- Conducts the rotor current of a four-pole motor. The field turns at 1,500 rpm, the rotor at 1,390 rpm while giving 200 W.
- Datum: front face of the rotor core, which is 45 mm long.
- The core has 18 closed slots, twisted by 15° from end to end. Each reaches from 19.2 to 29.2 mm off the axis, is rounded at both ends and has an area of 35.5 mm².
- The core's outside is ground to 59.4 mm with this part in place. The rotor then goes in through a 60 mm stator bore.
- In front, a fixed bearing nose 42 mm across reaches to 8 mm from the core.
- Behind, the motor's end shield begins 18 mm from the core.
- Air round the motor reaches 40 °C.
- Yearly need: 12,000.

Closed, twisted slots cannot take ready-made bars, so the cage is cast through the core, bars and end rings in one piece. A356 fills such narrow slots well. It conducts less than pure aluminium, so the bars fill the slots completely and the rings are heavy. At 110 rpm of slip the cage turns 200 × 110 / 1,390 = 16 W into heat.

With 18 bars and four poles, a ring carries 1 / (2 × sin 20°) = 1.46 times the current of a bar. Each ring has more than 80 mm² against the bar's 35.5 mm², so it runs at a lower current density.

The rings are 11 mm long and would strike the bearing nose if their 38 mm bore ran straight through. It opens to 48 mm at the end, which clears the nose by about 1.5 mm and also gives draft. Outside they measure 58.8 mm, below the ground core, so the wheel does not touch them.

The model, in build123d:

```python
"""Rotor cage."""

from functools import cache
from math import cos, pi, sin
from build123d import *

CORE_L = 45
BARS, BAR_FOOT, BAR_HEAD, ROTOR_TOOTH, SKEW, RING_ID, RING_OD, RING_L = 18, 20.5, 26.8, 4.5, 15, 38, 58.8, 11


def turned(*outline):
    """A solid of revolution about z from corners (r, z), or (r, z, radius) where they are rounded."""
    with BuildPart() as solid:
        with BuildSketch(Plane.XZ):
            add(rounded(outline))
        revolve(axis=Axis.Z)
    return solid.part


def rounded(outline):
    with BuildSketch() as face:
        with BuildLine():
            Polyline(*[p[:2] for p in outline], close=True)
        make_face()
        for x, y, radius in (p for p in outline if len(p) == 3):
            fillet(face.vertices().sort_by_distance((x, y))[0], radius)
    return face.sketch


def pear(count, tooth, foot_x, head_x):
    """One of so many slots between parallel teeth, round at both ends."""
    side = pi / count
    foot, head = (x * sin(side) - tooth / 2 for x in (foot_x, head_x))
    (x0, y0), (x1, y1) = ((x - r * sin(side), r * cos(side)) for x, r in ((foot_x, foot), (head_x, head)))
    with BuildSketch() as section:
        with BuildLine():
            inner, outer = ThreePointArc((x0, y0), (foot_x - foot, 0), (x0, -y0)), ThreePointArc((x1, -y1), (head_x + head, 0), (x1, y1))
            Line(inner @ 1, outer @ 0)
            Line(outer @ 1, inner @ 0)
        make_face()
    return section.sketch


@cache
def rotor_bars():
    with BuildSketch() as section:
        with PolarLocations(0, BARS):
            add(pear(BARS, ROTOR_TOOTH, BAR_FOOT, BAR_HEAD))
    return [Solid.extrude_linear_with_rotation(bar, (0, 0, 0), (0, 0, CORE_L), SKEW) for bar in section.faces()]


def end_rings():
    return [turned((RING_ID / 2, z), (RING_OD / 2, z), (RING_OD / 2 - 0.5, end, 1), (RING_ID / 2 + 5, end, 1))
            for z, end in ((0, -RING_L), (CORE_L, CORE_L + RING_L))]


with BuildPart() as cage:
    add(end_rings())
    add(rotor_bars())

result = cage.part
```
